- Loose plate between a slider and two nested compression springs inside a tube.
- Tube: 31.7 bore, 34.9 outside. Two opposite slots, 14 wide, end 89.5 from the datum with R1.6 corners, and go on at 11.4 wide.
- The plate must rest against those slot ends until the slider meets it, then travel 45 mm toward the datum and back.
- Springs: 26 and 19.4 outside, in wire of 2.8 and 2.1. They push with 17 N at rest and 448 N at full travel.
- Slider: flat face 27 across, with a central boss 13 across and 5 long that must pass through to the springs.
- It has to go in through a slot, after the slider is in place.
- Up to ten strokes a minute, in grease.
- 300 pieces a year.

The two loads differ widely. Only 17 N ever hangs on the slot ends. The 448 N comes when the slider's face lies behind the plate, right where the springs press. The plate is then squeezed rather than bent, and 1.21 mm is enough.

It is a disc of 31.3, which runs free in the bore, with two ears 13 wide. The ears have 0.5 of play on each side in the wide slots, but are too wide for the 11.4 part, so they stop at the step. They reach 34.9 across, level with the tube's outside. A hole of 13.5 lets the slider's boss through.

A thin flat plate also solves the fitting: it slips edgewise through the slot and is turned upright inside. Laser-cut 304 needs no coating that would rub off, and tumbling takes off the burr.

CAD program (OpenSCAD, mm):

```openscad
// Booster plate.

$fn = 192;

TUBE_D = 34.9;
TUBE_WALL = 1.6;
TUBE_BORE = TUBE_D - 2 * TUBE_WALL;
SLIDER_BOSS = [13, 5, 2];
BOOSTER_PLATE_T = 1.21;
BOOSTER_EAR = 13;

module booster_plate_blank() {
    difference() {
        union() {
            intersection() {
                circle(d = TUBE_D);
                square([2 * TUBE_D, BOOSTER_EAR], center = true);
            }
            circle(r = TUBE_BORE / 2 - 0.2);
        }
        circle(r = SLIDER_BOSS[0] / 2 + 0.25);
    }
}

linear_extrude(height = BOOSTER_PLATE_T)
    booster_plate_blank();
```
